Turned by hand, this part closes a drill press vise with 3 kN and opens it again, over 75 mm. Distances count from its inner end: the vise's fixed iron thread, Tr12 × 3 with a 9.3 mm core, lies at 17 to 34 mm when the vise is open and at 92 to 109 mm when it is shut, and the body ends at 110 mm. The inner end pushes on the floor of an 8 mm hole, 11 mm deep, in the moving jaw, where an M4 grub screw at 5 mm reaches to 2.7 mm from the axis to draw the jaw along; at the outer end a folding handle, 11 mm thick with a 4 mm slot and a 3 mm rivet, must swing clear of the body. It works among chips, and 5,000 are needed a year.

The thread must cover everything from 17 to 109 mm, so it runs from 12 to 111 mm. With 3 mm of lead on a mean diameter of 10.5 mm it climbs only 5 degrees, so friction keeps the vise shut.

The tip is 7.8 mm thick. It passes through the 9.3 mm core of the body's thread, so the screw goes in from the front. A neck of 5 mm takes the grub screw with 0.25 mm to spare toward the tip. When the vise closes, the end face pushes and the grub screw is free; it works only on the way back.

That neck is the weakest section: 3,000 N / 19.6 mm² = 153 N/mm². C45, quenched and tempered to 30 HRC, has ample margin.

The outer end is milled to a tongue 3.8 mm thick, with the rivet's hole at 124 mm. Set square to the screw, the handle then clears the body by 8.5 mm. The rest is round and is turned, then zinc plated.

The model, in CadQuery:

```python
"""Vise screw."""

from math import radians, tan
import cadquery as cq

SIDES = (-1, 1)
HANDLE_D = 12
HANDLE_END = 5
TONGUE_T = 3.8
TONGUE_LENGTH = 8.5
TONGUE_HOLE = 3.2
VISE_SCREW_D, VISE_LEAD, VISE_SCREW_LENGTH, VISE_THREAD = 12, 3, 124, (12, 111)  # Tr12 x 3
VISE_ROOT_D = 8.5
VISE_ROOT_W = 1
VISE_NUT_D = 12.5
VISE_TIP_D = 8
VISE_GROOVE = 5
VISE_NECK_D, VISE_NECK = 5, (VISE_GROOVE - 2.25, VISE_GROOVE + 2.75)
END_ROUND = 4


def tongue(screw, pivot, length=TONGUE_LENGTH):
    """Mills a screw's end to the tongue that its folding handle is riveted to."""
    cheeks = (
        cq.Workplane("XY", origin=(0, 0, pivot - length))
        .pushPoints([(0, s * (HANDLE_D + TONGUE_T / 2) / 2) for s in SIDES])
        .rect(2 * HANDLE_D, HANDLE_D - TONGUE_T / 2)
        .extrude(length + HANDLE_D)
    )
    hole = cq.Workplane("XZ", origin=(0, 0, pivot)).circle(TONGUE_HOLE / 2).extrude(HANDLE_D, both=True)
    return screw.cut(cheeks).cut(hole)


def thread_groove(floor, mouth, width, start, end):
    """A trapezoidal groove about z, between two radii; its width is that of the floor."""
    half = width / 2
    half_mouth = half + abs(mouth - floor) * tan(radians(15))
    turn = cq.Wire.makeHelix(VISE_LEAD, VISE_LEAD, floor).Edges()[0]
    path = cq.Wire.assembleEdges([turn.moved(cq.Location((0, 0, z))) for z in range(start, end, VISE_LEAD)])
    return (
        cq.Workplane("XZ", origin=(0, 0, start))
        .polyline([(floor, -half), (mouth, -half_mouth), (mouth, half_mouth), (floor, half)])
        .close()
        .sweep(path, isFrenet=True, transition="transformed", clean=False)
    )


def vise_screw_blank():
    """From the tip that pushes the jaw to the tongue of the handle."""
    r, tip, end = VISE_SCREW_D / 2, VISE_TIP_D / 2 - 0.1, VISE_SCREW_LENGTH + HANDLE_END + 1
    return (
        cq.Workplane("YZ")
        .moveTo(0, 0)
        .lineTo(tip - 0.5, 0)
        .lineTo(tip, 0.5)
        .lineTo(tip, VISE_THREAD[0])
        .lineTo(r, VISE_THREAD[0] + 1.5)
        .lineTo(r, end - END_ROUND)
        .tangentArcPoint((r - END_ROUND, end), relative=False)
        .lineTo(0, end)
        .close()
        .revolve(360, (0, 0, 0), (0, 1, 0))
    )


r, (start, end) = VISE_SCREW_D / 2, VISE_THREAD
neck = (
    cq.Workplane("XY", origin=(0, 0, VISE_NECK[0]))
    .circle(r)
    .circle(VISE_NECK_D / 2)
    .extrude(VISE_NECK[1] - VISE_NECK[0])
)
screw = tongue(vise_screw_blank().cut(neck), VISE_SCREW_LENGTH)

result = screw.cut(thread_groove(VISE_ROOT_D / 2, VISE_NUT_D / 2, VISE_ROOT_W, start - VISE_LEAD, end))
```
